A motor controller's hand-worked isolator is a stack of slices behind the housing's top wall, and this front slice fixes it there, carries and seals the spindle, and gives the handle its two positions, 90° apart, against 2 N m. From the spindle's axis and the front face, a 10 mm journal with an O-ring of 9.5 x 1.5 mm leads to a star 6.7 to 10.7 mm deep, whose two long arms, 6 x 12 mm, rest at 45° to the y axis; on that axis two opposed pawls, 7.4 mm wide with 3.5 mm stems, are pressed inward with up to 62 N by 7 mm springs ending at y ±18.45. Two M3 screws from the front sit at (7.1, 7.1) and (-7.1, -7.1), the next slice, 54 x 40 mm, begins 12.5 mm deep with 5.4 mm spigots and M3 tie screws at (±22.5, 0); 10,000 are needed yearly.

One moulding in glass-filled, flame-retardant polyamide does the bearing, the seal's seat, the guides and the stops, so their positions do not depend on assembly.

The pawls run in guides 7.8 mm wide at the mouth. The guides' inner ends are cut at 45° and stop the star's arms: at 2 N m and about 10 mm from the axis, two ends share 2,000 / 10 = 200 N. The guide walls are 2.2 mm thick for that.

The O-ring's gland, 12.4 mm wide and 2.2 mm deep, leaves 1.2 mm beside the journal and squeezes the 1.5 mm cord by a fifth. Behind it, 4.3 mm of bore remains as bearing.

The front is 3 mm thick, with pads of 6.5 mm behind the mounting screws. Their insert holes are 4.5 mm deep and blind, so no water passes along a thread. The slots for the pawls' stems are open to the rear, where the next slice shuts them; the mould needs no slides.

The part in CadQuery (millimetres):

```python
"""Detent housing."""

import math
import cadquery as cq

M3_CLEAR = 3.4
DRAFT = 0.5
PLAY = 0.2
KNURL_BITE = 0.1  # a headed insert is melted into a hole so much smaller
SWITCH_SCREW_R, SWITCH_SCREW_ANGLE = 10, 45
BLOCK_INSERT = dict(size=3, body=4, length=5.2, head=6, head_t=1.2)  # its head stands on the block
STAGE, STAGE_R, STAGE_WALL, STAGE_BLEND = (54, 40), 3, 1.5, 0.4
TIE_PITCH, TIE_SPIGOT, TIE_SPIGOT_HEIGHT, SWITCH_INSERT, INSERT_BOSS = 45, 5.4, 1.5, 4, 8
DETENT_DEPTH, DETENT_FRONT, DETENT_CEILING = 12.5, 3, 6.5
JOURNAL = 10
JOURNAL_GLAND = (12.4, 2.2)
STAR_T = 4
STAR_ARM = 6
PAWL = 7.4
PAWL_SEAT = 9.6
PAWL_STEM = 3.5
DETENT_SPRING = dict(wire=1, outer=7, active_coils=3, free_length=10.6, fitted_length=8.85)
STAR_Z = -DETENT_CEILING - PLAY - STAR_T / 2
QUADRANTS = [(1, 1), (-1, 1), (-1, -1), (1, -1)]


def rounded(points, grow=0.0):
    """A wire through corners (x, y, radius), listed anticlockwise, and grown all round."""
    bends = []
    for before, (x, y, radius), after in zip(points[-1:] + points[:-1], points, points[1:] + points[:1]):
        come = cq.Vector(x - before[0], y - before[1]).normalized()
        go = cq.Vector(after[0] - x, after[1] - y).normalized()
        corner = cq.Vector(x, y) + cq.Vector(come.y + go.y, -come.x - go.x) * (grow / (1 + come.dot(go)))
        turn = math.atan2(come.cross(go).z, come.dot(go))
        radius = radius and radius + (grow if turn > 0 else -grow)
        reach, inset = radius * math.tan(abs(turn) / 2), radius / math.cos(turn / 2) - radius
        bends.append((radius, corner - come * reach, corner + (go - come).normalized() * inset, corner + go * reach))
    edges = []
    for (radius, *bend), following in zip(bends, bends[1:] + bends[:1]):
        if radius:
            edges.append(cq.Edge.makeThreePointArc(*bend))
        edges.append(cq.Edge.makeLine(bend[2], following[1]))
    return cq.Wire.assembleEdges(edges)


def drafted(points, start, end, draft):
    """The outline raised from one level to another, narrowing by the draft on its way."""
    narrowing = abs(end - start) * math.tan(math.radians(draft))
    near_end = rounded(points).moved(cq.Location(cq.Vector(0, 0, start)))
    far_end = rounded(points, -narrowing).moved(cq.Location(cq.Vector(0, 0, end)))
    return cq.Workplane(obj=cq.Solid.makeLoft([near_end, far_end], True))


def oblong(xs, ys, radius=0.0):
    """The corners of a rectangle between two x and two y."""
    (x0, x1), (y0, y1) = sorted(xs), sorted(ys)
    return [(x0, y0, radius), (x1, y0, radius), (x1, y1, radius), (x0, y1, radius)]


def about(middle, size):
    return middle - size / 2, middle + size / 2


def fourfold(quarter):
    """The upper right quarter of an outline, continued all round."""
    return [(sx * x, sy * y, r) for sx, sy in QUADRANTS for x, y, r in quarter[:: sx * sy]]


STAGE_OUTLINE = fourfold([(STAGE[0] / 2, STAGE[1] / 2, STAGE_R)])
STAGE_INSIDE = [size / 2 - STAGE_WALL for size in STAGE]
TIES = [(side * TIE_PITCH / 2, 0) for side in (-1, 1)]
STAR_ROOT = STAR_ARM / math.sqrt(2)

inner_x, inner_y = STAGE_INSIDE
near, far = PAWL / 2 + PLAY, PAWL / 2 + 2.4
housing = drafted(STAGE_OUTLINE, 0, -DETENT_DEPTH, DRAFT)

# The star's room; the ends of the pawls' guides are its stops
boss_x, boss_y = (TIE_PITCH - INSERT_BOSS) / 2, INSERT_BOSS / 2
tie_boss = [(boss_x, boss_y, 3.5), (inner_x, boss_y, 1.5), (inner_x, inner_y, 1.5)]
guide = [(far, inner_y, 1.5), (far, STAR_ROOT + far + 0.07, 0.4), (near, STAR_ROOT + near + 0.07, 0.3), (near, inner_y, 0.6)]
room = drafted(fourfold(tie_boss + guide), -DETENT_DEPTH, -DETENT_FRONT, DRAFT)
housing = housing.cut(room.faces(">Z").edges().fillet(STAGE_BLEND))
journal_boss = cq.Solid.makeCone(
    JOURNAL / 2 + 2.2, JOURNAL / 2 + 2.3, DETENT_CEILING - DETENT_FRONT, cq.Vector(0, 0, -DETENT_CEILING)
)
housing = housing.union(cq.Workplane(obj=journal_boss))
bosses = fourfold([(SWITCH_SCREW_R + boss_y, boss_y, boss_y - 0.1)])
housing = housing.union(
    drafted(bosses, -DETENT_FRONT, -DETENT_CEILING, 1).rotate((0, 0, 0), (0, 0, 1), SWITCH_SCREW_ANGLE)
)
for side in (1, -1):  # ribs under the springs, and a slot for each stem
    rib = oblong(about(0, STAGE_WALL), (side * (PAWL_SEAT + 1), side * (inner_y + 1)), 0.4)
    housing = housing.union(drafted(rib, -DETENT_FRONT, STAR_Z + DETENT_SPRING["outer"] / 2 + PLAY, 1))
    slot = oblong(about(0, PAWL_STEM + 2 * PLAY), (side * (inner_y - 1), side * STAGE[1]))
    housing = housing.cut(drafted(slot, -DETENT_DEPTH, STAR_Z + PAWL_STEM / 2 + PLAY, DRAFT))

# Bearing, the shaft seal's gland, and blind holes for four M3 inserts
bearing = cq.Solid.makeCone(
    JOURNAL / 2 + PLAY, JOURNAL / 2 + PLAY / 2, DETENT_CEILING, cq.Vector(0, 0, -DETENT_CEILING)
)
gland = cq.Workplane("XY").circle(JOURNAL_GLAND[0] / 2).extrude(-JOURNAL_GLAND[1])
switch_holes = (
    cq.Workplane("XY")
    .polarArray(SWITCH_SCREW_R, SWITCH_SCREW_ANGLE, 360, 2)
    .circle((BLOCK_INSERT["body"] - KNURL_BITE) / 2)
    .extrude(-(BLOCK_INSERT["length"] - BLOCK_INSERT["head_t"] + 0.5))
)
housing = housing.cut(cq.Workplane(obj=bearing)).cut(gland).cut(switch_holes)
for x, y in TIES:
    tie = cq.Workplane("XY", origin=(x, y, -DETENT_DEPTH))
    screw_hole = cq.Solid.makeCone(1.9, M3_CLEAR / 2, DETENT_DEPTH - DETENT_FRONT, cq.Vector(x, y, -DETENT_DEPTH))
    housing = (
        housing.cut(tie.circle((TIE_SPIGOT + PLAY) / 2).extrude(TIE_SPIGOT_HEIGHT + PLAY))
        .cut(tie.circle(2).extrude(TIE_SPIGOT_HEIGHT + PLAY + SWITCH_INSERT))
        .cut(cq.Workplane(obj=screw_hole))
    )

result = housing
```
